- Base of a small round woven basket; it carries the contents and spaces the wall.
- The wall has 24 pairs of flat splints, one every 15°. Each pair is 12 mm wide and 1.8 mm thick, with its inner face 85.6 mm from the basket's axis.
- A 0.6 mm wire lies across the outside of each pair and stands 0.5 mm proud of it.
- A band with its inner face at 88 mm radius wraps the base. It must bear on this part and not on the wires.
- Fasteners up to 1.2 mm thick enter the edge radially, in two lines 2 mm apart in height.
- Height available: 12 mm, including clearance to the table.
- Load: 60 N, spread.
- Mass: 160 g at most.
- Indoors, damp summers and dry winters.
- 10,000 a year.

The disc must stay round through the seasons, so it is maple-faced plywood rather than solid wood. Its diameter is 176 mm, to meet the band.

Each pair of splints sits in a notch 2.4 mm deep. That takes 1.8 mm of splint and 0.5 mm of wire, and leaves up to 0.1 mm under the band. The band bears on the lands between the notches, each about 6.6 mm wide.

The notch has a flat seat 12 mm long, as wide as the splint. Its ends are rounded at 2.2 mm beyond the seat, so a router cutter can make them and the splint's square corners still seat.

At 9 mm thick the edge has room for both lines of fasteners with about 3 mm of wood above and below. The disc weighs about 144 g; 12 mm would weigh over 190 g. Profile and notches are routed from sheet in one set-up.

The model, in CadQuery:

```python
"""Floor."""

import cadquery as cq

FLOOR_D = 176
FLOOR_T = 9
NOTCH_DEPTH, NOTCH_R = 2.4, 2.2  # each notch seats a pair of uprights and keeps their staple clear of the band
UPRIGHTS = 24
UPRIGHT_W = 12
WALL_IN = FLOOR_D / 2 - NOTCH_DEPTH

floor = (
    cq.Workplane("XY")
    .circle(FLOOR_D / 2)
    .extrude(FLOOR_T)
    .polarArray(WALL_IN + NOTCH_R, 0, 360, UPRIGHTS)
    .slot2D(UPRIGHT_W + 2 * NOTCH_R, 2 * NOTCH_R, 90)
    .cutBlind(FLOOR_T)
)

result = floor
```
